- Keeps splashed water and mud from creeping between a wheel-drive flange and the wall of a mower's electronics housing.
- Datum: the wheel's axis, mm.
- Flange: 56 square with 6 corner radii, and a round spigot of 48.1 in its middle.
- Four round pads, 7 across, on a 44 square, stand 1.2 proud of the flange and touch the wall. They set the gap; a screw runs through each.
- Wall: a flat, round land from 48.6 to 54, with a boss 9.6 across behind each pad.
- Static joint, no pressure beyond splashing; years outdoors.
- It is slipped over the spigot by hand before the drive goes in.
- Needed: 60,000 a year.

The gap is fixed at 1.2 mm by the pads, so thickness decides the seal. I take 1.5 mm EPDM sheet: 20% squeeze takes up the waviness of two moulded faces without bowing the flange between its screws. EPDM stands weather and water.

A flat shape from sheet needs only a steel-rule die. The outline follows the flange, 56 mm square, so that assemblers can see that it lies straight.

The middle hole is 48.4 mm, which slips over the spigot yet covers the wall's land from its inner edge. The four holes are 7.4 mm, 0.2 mm clear of the pads all round, so no rubber gets trapped under them and holds the joint open. The narrowest strip, between a screw hole and the corner, is 2.3 mm wide, which still cuts cleanly and survives handling.

The part in build123d (millimetres):

```python
"""Mount gasket."""

from build123d import *

PAD_BORE = 48
MOUNT_HALF = 28
MOUNT_PITCH = 44
STAND_OFF = 7


def square(pitch):
    return [(x * pitch / 2, y * pitch / 2) for x in (1, -1) for y in (1, -1)]


GASKET_EYE = STAND_OFF + 0.4


def mount_plan():
    with BuildSketch(mode=Mode.PRIVATE) as plan:
        RectangleRounded(2 * MOUNT_HALF, 2 * MOUNT_HALF, MOUNT_HALF - MOUNT_PITCH / 2)
    return plan.sketch


MOUNT_GASKET_HOLE = PAD_BORE + 0.4

with BuildPart() as gasket:
    with BuildSketch():
        add(mount_plan())
        Circle(MOUNT_GASKET_HOLE / 2, mode=Mode.SUBTRACT)
        with Locations(*square(MOUNT_PITCH)):
            Circle(GASKET_EYE / 2, mode=Mode.SUBTRACT)
    extrude(amount=1.5)

result = gasket.part
```
